- Two soft fingers on one cuff; air bends them to grip food. A separate sole closes their gripping side.
- Datum: where the flat seat (z = 0, x < 0) meets a nose of 6 mm radius; x outward, z up.
- Inside the cuff: a metal clamp plate, x = -10.5 to 7.1, 24 mm wide, z = -1.6 to -5.6, with air holes at x = -5, y = ±6.5 and a pilot 19.35 x 4.85 mm up through the seat. Two 1.5 mm pins rise at x = 5.5, y = ±8.5.
- The seal round the pilot is squeezed to 1.6 mm.
- Sole: flat joint at x = -10.5, down to z = -30. It does not stretch.
- Tips grip near x = -46, z = -55 with 3.8 N each and swing 20° both ways.
- Air -80 to +250 kPa, 280 at most.
- Room: 32 mm across both fingers.
- 1,000 a year.

Food contact and large bending call for silicone. I take a food-grade liquid type of 80 Shore A, injected over the primed clamp so that metal and cuff are one.

Each finger has five hollow folds at a pitch of 3.9 mm, with 0.9 mm walls that unfold more than they stretch. Solid webs between them tie the flanks together against 250 kPa. Below the last fold the finger is solid, so the bend stays at the root and the tip can push.

All chambers open toward the sole, so the soft piece can be stripped off a steel core, which could never come out through the air holes. The valleys stop 1.8 mm short of the joint and leave a land for the bond.

On the seat, a lip 0.4 mm high surrounds the pilot. Pressed flat, it takes lip and rim from 2.0 to 1.6 mm, a 20% squeeze. The fingers taper toward round tips of 5 mm radius.

The part in FreeCAD (millimetres):

```python
"""Finger pair. Cuff, bellows and ends of two fingers, moulded over the root clamp."""

import FreeCAD as App
import Part
from FreeCAD import Vector
from math import acos, atan2, cos, hypot, radians, sin, tan

EDGE = 0.3  # broken edges
AIR_D = 2.5  # air drillings
SOCKET_Y = 6.5
CLAMP_X = -5
POCKET_W, POCKET_L, POCKET_DEEP, PILOT_PLAY = 5, 19.5, 0.8, 0.15
CLAMP_BACK, CLAMP_L, CLAMP_T, CLAMP_R = 7.1, 24, 4, 3  # the plate fills the cuff from the sole to the back
RIM_T, LIP_H, LIP_W, LIP_OFF = 1.6, 0.4, 1.2, 0.5  # the seat presses the lip flat, 20% of lip and rim
STAY_D = 1.5
NOTCH_TOP = 5.5
STAY_X, STAY_Y = 5.5, 8.5
STAYS = [(STAY_X, -STAY_Y), (STAY_X, STAY_Y)]
CUFF_H, CUFF_BACK, CUFF_Y, CUFF_WAIST_Y, CUFF_R, CUFF_EDGE = 7, 8.2, 14.8, 13.7, 3.5, 0.7
CUFF_SWEEP, CUFF_RIB_T = 12, 2.5  # the back of the cuff sweeps up round the nose
FINGER_TOP = -4
GRIP_X, GRIP_KNEE_Z, GRIP_KNEE_R = -12, -29, 20  # the gripping side
BACK_X, BACK_KNEE, BACK_KNEE_R = 6.6, (2.6, -36), 22
TIP, TIP_R = (-42.3, -58.3), 5
OUTER_Y, SLIT_Y = (13.4, 9.8), (2.1, 0.6)  # a finger's flanks at its top and at its tip
FINGER_R, RIB_R = 3.6, 3.8
RIBS, RIB_T, RIB_FIRST, RIB_PITCH, RIB_TILT, RIB_FAN = 5, 2.8, -9.4, 3.9, 1, 2
RIB_GRIP, RIB_BACK, RIB_SIDE = 2.3, 1.8, 0.8
WALL, CHAMBER_T, CHAMBER_IN = 0.9, 1.6, 0.3  # for silicone of 80 Shore A
WEB_SIDE, WEB_BACK, WEB_R, VALLEY_R = 1.7, 0.4, 2, 0.4
SOLE_X, SOLE_END, KEEL_X = -10.5, -30, -8.7  # a bonded sole lets the core out; the valleys stop short of it and leave a land for the bond
CONDUIT = 2.2  # through the webs
DOWN = Vector(0, 0, -1)


def middle(edge):
    return edge.valueAt((edge.FirstParameter + edge.LastParameter) / 2)


def heading(edge):
    """The direction of an edge at its middle."""
    return edge.tangentAt((edge.FirstParameter + edge.LastParameter) / 2)


def bend(before, corner, after, r):
    """The start, middle and end of the arc that rounds a corner."""
    u, v = (before - corner).normalize(), (after - corner).normalize()
    half = u.getAngle(v) / 2
    inward = (u + v).normalize()
    reach = r / tan(half)
    return corner + u * reach, corner + inward * (r / sin(half) - r), corner + v * reach


def rounded(corners):
    """A face from (corner, radius) pairs, with radius 0 for a sharp corner."""
    arcs = []
    for i, (corner, r) in enumerate(corners):
        before, after = corners[i - 1][0], corners[(i + 1) % len(corners)][0]
        arcs.append(bend(before, corner, after, r) if r else (corner, corner, corner))
    edges = []
    for i, (start, mid, end) in enumerate(arcs):
        edges.append(Part.makeLine(arcs[i - 1][2], start))
        if corners[i][1]:
            edges.append(Part.Arc(start, mid, end).toShape())
    return Part.Face(Part.Wire(edges))


def polygon(points):
    return Part.Face(Part.makePolygon(points + points[:1]))


def both_ways(face, way):
    """A face extruded along a vector and as far against it."""
    return face.translated(way * -1).extrude(way * 2)


def clamp_outline(z):
    y = CLAMP_L / 2
    return rounded([(Vector(SOLE_X, -y, z), 0), (Vector(CLAMP_BACK, -y, z), CLAMP_R),
                    (Vector(CLAMP_BACK, y, z), CLAMP_R), (Vector(SOLE_X, y, z), 0)])


def pilot_outline(z, grow=0):
    """The root clamp's pilot, or a line at that distance round it."""
    r = (POCKET_W - PILOT_PLAY) / 2 + grow
    end = (POCKET_L - PILOT_PLAY) / 2 + grow
    y = end - r
    x0, x1 = CLAMP_X - r, CLAMP_X + r
    return Part.Face(Part.Wire([
        Part.makeLine(Vector(x1, -y, z), Vector(x1, y, z)),
        Part.Arc(Vector(x1, y, z), Vector(CLAMP_X, end, z), Vector(x0, y, z)).toShape(),
        Part.makeLine(Vector(x0, y, z), Vector(x0, -y, z)),
        Part.Arc(Vector(x0, -y, z), Vector(CLAMP_X, -end, z), Vector(x1, -y, z)).toShape(),
    ]))


def clamp_blank():
    """The root clamp without its holes. Its pilot bottoms in the mount and so limits the squeeze of the rim."""
    plate = clamp_outline(-RIM_T).extrude(DOWN * CLAMP_T)
    pilot = pilot_outline(-RIM_T).extrude(Vector(0, 0, RIM_T + POCKET_DEEP))
    pilot = pilot.makeChamfer(EDGE, [e for e in pilot.Edges if e.CenterOfMass.z > POCKET_DEEP - 0.01])
    return plate.fuse(pilot).removeSplitter()


def tip_tangent(knee, side):
    """Where the straight from a knee meets the round of the tip."""
    dx, dz = knee[0] - TIP[0], knee[1] - TIP[1]
    angle = atan2(dz, dx) + side * acos(TIP_R / hypot(dx, dz))
    return TIP[0] + TIP_R * cos(angle), TIP[1] + TIP_R * sin(angle)


GRIP_END, BACK_END = tip_tangent((GRIP_X, GRIP_KNEE_Z), 1), tip_tangent(BACK_KNEE, -1)
FINGER_END = TIP[1] - TIP_R


def flank(ends, z):
    """The y of a finger's tapered flank at the height z."""
    return ends[0] + (ends[1] - ends[0]) * (z - FINGER_TOP) / (FINGER_END - FINGER_TOP)


def finger_body():
    """One finger without its ribs and valleys."""
    grip_top, back_top = Vector(GRIP_X, 0, 0), Vector(back_x(0), 0, 0)
    grip_end, back_end = Vector(GRIP_END[0], 0, GRIP_END[1]), Vector(BACK_END[0], 0, BACK_END[1])
    grip = bend(grip_top, Vector(GRIP_X, 0, GRIP_KNEE_Z), grip_end, GRIP_KNEE_R)
    back = bend(back_end, Vector(BACK_KNEE[0], 0, BACK_KNEE[1]), back_top, BACK_KNEE_R)
    side = Part.Face(Part.Wire([
        Part.makeLine(grip_top, grip[0]),
        Part.Arc(*grip).toShape(),
        Part.makeLine(grip[2], grip_end),
        Part.Arc(grip_end, Vector(TIP[0] - TIP_R, 0, TIP[1]), back_end).toShape(),
        Part.makeLine(back_end, back[0]),
        Part.Arc(*back).toShape(),
        Part.makeLine(back[2], back_top),
        Part.makeLine(back_top, grip_top),
    ]))
    heights = (FINGER_END - 1, FINGER_TOP)
    front = polygon([Vector(0, flank(OUTER_Y, z), z) for z in heights]
                    + [Vector(0, flank(SLIT_Y, z), z) for z in heights[::-1]])
    body = both_ways(side, Vector(0, CUFF_Y, 0)).common(both_ways(front, Vector(2 * TIP[0], 0, 0)))
    return body.makeFillet(FINGER_R, [e for e in body.Edges
                                      if abs(heading(e).y) < 0.5 and middle(e).z < FINGER_TOP - 1])


def back_x(z):
    """The x of a finger's straight back, above the knee."""
    return BACK_X + (BACK_KNEE[0] - BACK_X) * (z - FINGER_TOP) / (BACK_KNEE[1] - FINGER_TOP)


def station(k):
    """The placement of rib k, x out from the gripping side, and there the finger's depth and flanks. The ribs fan out; halves of k are the webs."""
    z, tilt = RIB_FIRST - k * RIB_PITCH, RIB_TILT + k * RIB_FAN
    drop = (back_x(z) - GRIP_X) * tan(radians(tilt))
    depth = (back_x(z - drop) - GRIP_X) / cos(radians(tilt))
    plane = App.Placement(Vector(GRIP_X, 0, z), App.Rotation(Vector(0, 1, 0), tilt))
    return plane, depth, flank(SLIT_Y, z - drop / 2), flank(OUTER_Y, z - drop / 2)


def slab(plane, x0, x1, y0, y1, corner, thick, round_rim=True):
    """A plate with round corners about a plane: a rib, a web or a chamber."""
    z = -thick / 2
    plate = rounded([(Vector(x, y, z), corner) for x, y in ((x0, y0), (x1, y0), (x1, y1), (x0, y1))])
    plate = plate.extrude(Vector(0, 0, thick))
    if round_rim:
        plate = plate.makeFillet(thick / 2 - 0.1, [e for e in plate.Edges if abs(e.CenterOfMass.z) > thick / 4])
    return plate.transformed(plane.toMatrix())


def rib(k):
    plane, depth, y0, y1 = station(k)
    return slab(plane, -RIB_GRIP, depth + RIB_BACK, y0 - RIB_SIDE, y1 + RIB_SIDE, RIB_R, RIB_T)


def web(k):
    """The web over rib k."""
    plane, depth, y0, y1 = station(k - 0.5)
    return slab(plane, SOLE_X - GRIP_X - 1, depth - WEB_BACK, y0 + WEB_SIDE, y1 - WEB_SIDE, WEB_R, RIB_T, round_rim=False)


def chamber(k):
    """The hollow of rib k: its middle, between the webs and open toward the sole."""
    plane, depth, y0, y1 = station(k)
    inset, fold = WEB_SIDE + CHAMBER_IN, WALL - RIB_SIDE
    return [slab(plane, -1, depth - WEB_BACK - CHAMBER_IN, y0 + inset, y1 - inset, WEB_R, CHAMBER_T),
            slab(plane, SOLE_X - GRIP_X - WALL / 2, depth + RIB_BACK - WALL, y0 + fold, y1 - fold, RIB_R - WALL, RIB_T - 2 * WALL)]


def above_cuff():
    """What lies over the cuff's top: flat on the seat, then swept up toward the back."""
    side = rounded([(Vector(-2 * CUFF_SWEEP, 0, 0), 0), (Vector(CUFF_SWEEP, 0, 0), CUFF_SWEEP),
                    (Vector(CUFF_SWEEP, 0, 2 * CUFF_SWEEP), 0), (Vector(-2 * CUFF_SWEEP, 0, 2 * CUFF_SWEEP), 0)])
    return both_ways(side, Vector(0, 2 * CUFF_Y, 0))


def cuff():
    plan = rounded([(Vector(x, y, -CUFF_H), CUFF_R) for x, y in (
        (GRIP_X - 0.2, -CUFF_WAIST_Y), (CUFF_BACK, -CUFF_Y), (CUFF_BACK, CUFF_Y), (GRIP_X - 0.2, CUFF_WAIST_Y))])
    block = plan.extrude(Vector(0, 0, 2 * CUFF_H)).cut(above_cuff())
    # all but the upright edges and the smooth line at the origin, where the sweep begins
    return block.makeFillet(CUFF_EDGE, [e for e in block.Edges
                                        if abs(heading(e).z) < 0.9 and middle(e).Length > 0.1])


def finger_skin():
    """The outside of a finger pair with its sole, as one solid."""
    last = station(RIBS - 1)[0]
    # the solid end, and the keel along the gripping side
    ends = [last.multVec(Vector(x - GRIP_X, 0, 0)) for x in (KEEL_X, 2 * CUFF_BACK)]
    over = polygon(ends + [Vector(p.x, 0, 0) for p in ends[::-1]])
    finger = finger_body().cut(both_ways(over, Vector(0, CUFF_Y, 0)))

    webs = [web(k) for k in range(RIBS)]
    skin = cuff().multiFuse([rib(k) for k in range(RIBS)] + webs)
    # trimmed just outside the sole's plane, so that the valleys run out there
    skin = skin.cut(sole_zone().translated(Vector(-EDGE, 0, 0))).removeSplitter()
    valleys = [e for e in skin.Edges
               if abs(heading(e).z) < 0.5 and any(w.isInside(middle(e), 0.001, True) for w in webs)]
    skin = skin.makeFillet(VALLEY_R, valleys).fuse(finger).removeSplitter()

    half = skin.common(Part.makeBox(80, 20, 80, Vector(-60, 0, -70)))
    skin = half.fuse(half.mirror(Vector(0, 0, 0), Vector(0, 1, 0))).removeSplitter()
    for z in (-CUFF_RIB_T / 2, RIB_FIRST + RIB_PITCH):  # two ribs run out into the cuff's flanks
        plane = App.Placement(Vector(0, 0, z), App.Rotation())
        skin = skin.fuse(slab(plane, GRIP_X - RIB_GRIP, CUFF_BACK - CUFF_R, EDGE - CUFF_Y, CUFF_Y - EDGE, CUFF_R, CUFF_RIB_T))
        skin = skin.removeSplitter()
    return skin


def sole_zone():
    """The corner of the finger pair that is the sole."""
    return Part.makeBox(CUFF_Y, 3 * CUFF_Y, CUFF_H - SOLE_END, Vector(SOLE_X - CUFF_Y, -1.5 * CUFF_Y, SOLE_END))


def finger_room():
    """The air space of a finger pair: in each finger a conduit from the root clamp through five chambers, all open toward the sole."""
    top, front = -RIM_T - CLAMP_T, SOLE_X - 1
    first, feed = RIB_FIRST, CLAMP_X + AIR_D / 2 + EDGE
    last = station(RIBS - 1)[0].multVec(Vector(SOLE_X - GRIP_X, 0, 0)).z
    side = polygon([Vector(x, SOCKET_Y, z) for x, z in (
        (front, top), (front, last), (SOLE_X + CONDUIT, last), (SOLE_X + CONDUIT, first), (feed, first), (feed, top))])
    room = both_ways(side, Vector(0, CONDUIT / 2, 0))
    room = room.multiFuse([hollow for k in range(RIBS) for hollow in chamber(k)]).removeSplitter()
    return room.fuse(room.mirror(Vector(0, 0, 0), Vector(0, 1, 0)))


def sealing_lip():
    # drawn as moulded, though the seat presses it flat
    up = Vector(0, 0, LIP_H)
    lip = pilot_outline(0, LIP_OFF + LIP_W).extrude(up).cut(pilot_outline(0, LIP_OFF).extrude(up))
    return lip.makeChamfer(EDGE, [e for e in lip.Edges if e.CenterOfMass.z > LIP_H - 0.01])


pair = finger_skin().fuse(sealing_lip()).removeSplitter()
for tool in (sole_zone(), finger_room(), clamp_blank()):
    pair = pair.cut(tool)
for x, y in STAYS:
    pair = pair.cut(Part.makeCylinder(STAY_D / 2, NOTCH_TOP + RIM_T, Vector(x, y, NOTCH_TOP), DOWN))

result = pair.removeSplitter()
Part.show(result)
```
